A counterweight beam hangs from the lower end of a microscope stand's arm. Your part is the shaft fixed to the beam and turning in the arm. Distances run from the beam's face.

- Beam: 50 mm bore 8 deep, six M8 screws on an 88 circle, entering 15.5 mm.
- Arm face at 42, with a curved slot for a 10 mm stop pin at radius 46. The pin lies midway between two of the screws.
- Two 40 × 68 × 15 ball bearings, outer faces at 42 and 104. A collar between their inner rings is held by a 10 mm cross pin at 73, which lies 66° clockwise from the stop pin, seen from the brake.
- M40 × 1.5 locknut from 104.
- Brake hub, bore 35, from 129 to 168, with a 10 × 8 × 28 key and a circlip behind it.

The bending moment at the first bearing is about 320 N m. The brake holds 72 N m. Annual need: 200.

Everything on this shaft is round and in line, so it is turned in one piece from C45, then milled for the keyway and drilled. It is blackened.

The flange is 112 mm across and 40 thick. That depth takes the 20 mm screw holes from one side and the 15 mm stop-pin hole from the other without their meeting. A 6 mm pilot centres it in the beam.

A 48 mm shoulder, 2 mm high, touches only the bearing's inner ring and keeps the flange off the arm. The journal is 39.98 mm, so the bearings slide on and the locknut clamps the stack.

At the first bearing, 320 N m over 6,280 mm³ gives 51 N/mm², which C45 carries easily. The cross-pin hole sits midway between the bearings, where the moment has halved. Beyond the thread the shaft steps down to 35 mm for the brake, with a circlip groove behind the hub.

The model, in CadQuery:

```python
"""Foot shaft. A cross pin ties the lock collar to it"""

import math
import cadquery as cq


def polar(radius, angle):
    return radius * math.cos(math.radians(angle)), radius * math.sin(math.radians(angle))


def circle_of(count, diameter, first=0):
    return [polar(diameter / 2, first + 360 * k / count) for k in range(count)]


LEAN = 38
LEAD_IN = 0.5
SLIP = 0.02
TIGHT = 0.02
PLAY = 0.04
MAIN_BEARING = (40, 68, 15)
BIG_BRAKE = dict(length=40, disc_t=10, shaft=35, key=(10, 8, 28), ways=(5, 3.3), nose=11, clip=(33, 1.6, 1.5, 41, 5))
SENSOR_T = 14
STOP_PIN = 10
STOP_RADIUS = 46
FLANGE_HOLES, FLANGE_PILOT = circle_of(6, 88, 30), 50
JOINT_GAP = 2
BARREL_Y = (-50, 80)
BARREL_FLOOR = 12
BARREL_LOCK = (28, -19)
COLLAR_PIN = (10, 45)
LINK_Y = (-135, -92)


def half_section(*points):
    """Half the section of a round piece about z, through (diameter, z) or (diameter, z, chamfer)."""
    corners = [cq.Vector(p[0] / 2, p[1]) for p in points]
    outline = []
    for k, (corner, point) in enumerate(zip(corners, points)):
        if len(point) == 3:
            for neighbour in (corners[k - 1], corners[(k + 1) % len(corners)]):
                outline.append(corner + (neighbour - corner).normalized() * point[2])
        else:
            outline.append(corner)
    return cq.Workplane("XZ").polyline([(p.x, p.y) for p in outline]).close()


def shaft_section(flange, gap, bearing, span, nut, brake, pilot):
    """A flanged pivot shaft along z from its flange's seat: shoulder, two bearing seats, the locknut's thread and the brake's stub with its circlip."""
    (flange_d, flange_t), (d, outer, _) = flange, bearing
    first, stub = flange_t + gap, brake["shaft"]
    last, shoulder = first + span, round(d + 0.27 * (outer - d))
    end = last + nut + brake["length"] + brake["disc_t"]
    thread, (root, groove, _, _, beyond) = last + nut + brake["nose"], brake["clip"]
    return half_section(
        (0, -6), (pilot - PLAY, -6, LEAD_IN), (pilot - PLAY, 0),
        (flange_d - PLAY, 0, LEAD_IN), (flange_d - PLAY, flange_t, LEAD_IN),
        (shoulder, flange_t), (shoulder, first, LEAD_IN),
        (d - SLIP, first), (d - SLIP, last - 4),
        (d - 2.4, last - 4), (d - 2.4, last - 1),
        (d, last - 1), (d, thread, min(1, (d - stub) / 4)),
        (stub + TIGHT, thread), (stub + TIGHT, end),
        (root, end), (root, end + groove),
        (stub + TIGHT, end + groove), (stub + TIGHT, end + beyond, LEAD_IN), (0, end + beyond),
    )


def key_middle(brake):
    """From the brake's mounting face to the middle of its key."""
    return (brake["nose"] + brake["length"] + brake["disc_t"]) / 2


def keyway(brake, z):
    width, _, length = brake["key"]
    depth = brake["ways"][0]
    return (
        cq.Workplane("YZ", origin=(brake["shaft"] / 2 - depth, 0, 0))
        .center(0, z)
        .slot2D(length, width, 90)
        .extrude(depth + 1)
    )


FOOT_FLANGE = (112, BARREL_Y[0] - JOINT_GAP - LINK_Y[1])


def pivot_shaft(flange, span, pin_angle):
    shaft = shaft_section(flange, JOINT_GAP, MAIN_BEARING, span, SENSOR_T, BIG_BRAKE, FLANGE_PILOT).revolve(360, (0, 0, 0), (0, 1, 0))
    flange_holes = cq.Workplane("XY").pushPoints(FLANGE_HOLES).circle(8 / 2).extrude(20)
    stop_hole = (
        cq.Workplane("XY", origin=(0, 0, flange[1]))
        .pushPoints([polar(STOP_RADIUS, pin_angle)])
        .circle(STOP_PIN / 2)
        .extrude(-15)
    )
    key_z = flange[1] + JOINT_GAP + span + SENSOR_T + key_middle(BIG_BRAKE)
    return shaft.cut(flange_holes).cut(stop_hole).cut(keyway(BIG_BRAKE, key_z))


COLLAR_TURN = -BARREL_LOCK[0] - LEAN

pin_plane = cq.Plane(
    origin=(*polar(MAIN_BEARING[0] / 2, COLLAR_TURN), BARREL_LOCK[1] - LINK_Y[1]),
    xDir=(0, 0, 1),
    normal=(*polar(-1, COLLAR_TURN), 0),
)
pin_hole = cq.Workplane(pin_plane).circle(COLLAR_PIN[0] / 2).extrude(MAIN_BEARING[0])

result = pivot_shaft(FOOT_FLANGE, BARREL_FLOOR - BARREL_Y[0], 180).cut(pin_hole)
```
